This link joins the shoulder and elbow housings of a collaborative robot and carries the wires between them inside. The housings face each other on one axis with their mouths 271 mm apart. Each is 120 mm across and has a socket 100 mm H7 wide and 12 mm deep, with sixteen radial M4 x 10 screws whose heads seat 53.5 mm from the axis, 6.25 mm behind the mouth. The first screw is 11.25° from an open keyway 5.03 mm wide, which sets the angle; both keyways lie on one line. The link must bear 204 N·m in bending, stay stiff and light, and resist dust and splashes. 500 are needed a year.

Only the ends must match the housings and give the screws metal, so the tube is waisted: 120 mm at the ends, 84 in the middle, with a 5 mm wall. At the waist 204 N·m gives 204,000 / 23,100 = 9 MPa, so stiffness and castability set the wall, not strength.

The cavity widens to about 100 mm behind spigots bored 85. Boring that out through the narrower ends would be slow, so I cast it in A356 round a sand core, and paint it.

Only the ends are turned. Each spigot is turned to 100 k6, which is 100.003 to 100.025 mm (the model draws it at 99.996), and is 11.7 long, which keeps it 0.3 mm off the socket's floor, so that the shoulder face alone sets the length. Its 7.5 mm wall gives the M4 screws 6.5 mm of thread. A 5 mm pin pressed into each spigot fits the keyway.

The model, in CadQuery:

```python
"""Upper arm."""

import cadquery as cq

UPPER_ARM = 427
LEAD, EDGE = 0.5, 0.3  # lead-in chamfer, broken edge
SEAM_PLAY = 0.002


class Seam:
    """A socket that takes the next link's spigot, and goes on warmed by 30 K. The bore centres it, one face stops it, one pin in an open keyway clocks it.
    The radial screws, in a groove under a blue ring, clamp the socket's wall onto the spigot: at 4 kN (M4) or 2.4 kN (M3) they would draw it in by 0.026 to 0.038,
    and the loosest fit has 0.016 a side. Friction then still holds 370 N m on the large seams, which are at both ends of this link, 140 at the forearm's lower end and 85 on the wrist."""

    def __init__(self, radius, bore, depth, land, groove, screw, length, count, pin):
        self.radius = radius
        self.bore = bore
        self.depth = depth
        self.screw = screw
        self.length = length
        self.pin = pin  # diameter, length, depth in the spigot

        self.row = land + groove / 2
        self.seat = bore / 2 + screw - 0.5
        self.tapped = bore / 2 - self.seat + length + 3.5
        self.pin_foot = bore / 2 - pin[2]
        self.angles = evenly(count)


def evenly(count):
    return [(k + 0.5) * 360 / count for k in range(count)]


LARGE_SEAM = Seam(radius=60, bore=100, depth=12, land=2.5, groove=7.5, screw=4, length=10, count=16, pin=(5, 8, 4.8))
PIN_GRIP = 0.03
MOUTH = 78  # to the end of the neck
ARM_LENGTH = UPPER_ARM - 2 * MOUTH
ARM_WAIST, ARM_WALL = 84, 5


def spigot_holes(seam, depth):
    """The holes that the socket's radial screws go into, and the one that the pin is pressed into."""
    screw = (
        cq.Workplane("YZ", origin=(seam.bore / 2 + 1, 0, -seam.row))
        .circle(seam.screw / 2)
        .extrude(-(depth + 1))
    )
    holes = (
        cq.Workplane("YZ", origin=(seam.pin_foot, 0, -seam.row))
        .circle((seam.pin[0] - PIN_GRIP) / 2)
        .extrude(seam.pin[1])
    )
    for angle in seam.angles:
        holes = holes.union(screw.rotate((0, 0, 0), (0, 0, 1), angle))
    return holes


def tube_rows(first, last, length, waist, wall):
    """A waisted link: its lower spigot, the three points of its outside arc, its upper spigot, and the same for the inside."""
    low, high = first.bore / 2 - SEAM_PLAY, last.bore / 2 - SEAM_PLAY
    eyes = [s.seat - s.length - 1 for s in (first, last)]
    ease, foot, head = 3 * wall + 5, EDGE - first.depth, length + last.depth - EDGE
    sink = 1 - (1 - 2 * ease / length) ** 2
    skin = [(first.radius, 0), (waist / 2, length / 2), (last.radius, length)]
    room = [(first.radius - (first.radius - waist / 2) * sink - wall, ease), (waist / 2 - wall, length / 2),
            (last.radius - (last.radius - waist / 2) * sink - wall, length - ease)]
    lower = [(eyes[0], wall), (eyes[0], foot), (low - LEAD, foot), (low, foot + LEAD), (low, 0)]
    upper = [(high, length), (high, head - LEAD), (high - LEAD, head), (eyes[1], head), (eyes[1], length - wall)]
    return lower, skin, upper, room


UPPER_ARM_TUBE = (LARGE_SEAM, LARGE_SEAM, ARM_LENGTH, ARM_WAIST, ARM_WALL)


def link_tube(first, last, length, waist, wall):
    lower, skin, upper, room = tube_rows(first, last, length, waist, wall)
    upper_holes = (
        spigot_holes(last, last.tapped)
        .rotate((0, 0, 0), (1, 0, 0), 180)
        .translate((0, 0, length))
    )
    return (
        cq.Workplane("XZ")
        .moveTo(*room[0])
        .polyline([*lower, skin[0]], includeCurrent=True)
        .threePointArc(skin[1], skin[2])
        .polyline([*upper, room[2]], includeCurrent=True)
        .threePointArc(room[1], room[0])
        .close()
        .revolve(360, (0, 0, 0), (0, 1, 0))
        .cut(spigot_holes(first, first.tapped))
        .cut(upper_holes)
    )


result = link_tube(*UPPER_ARM_TUBE)
```
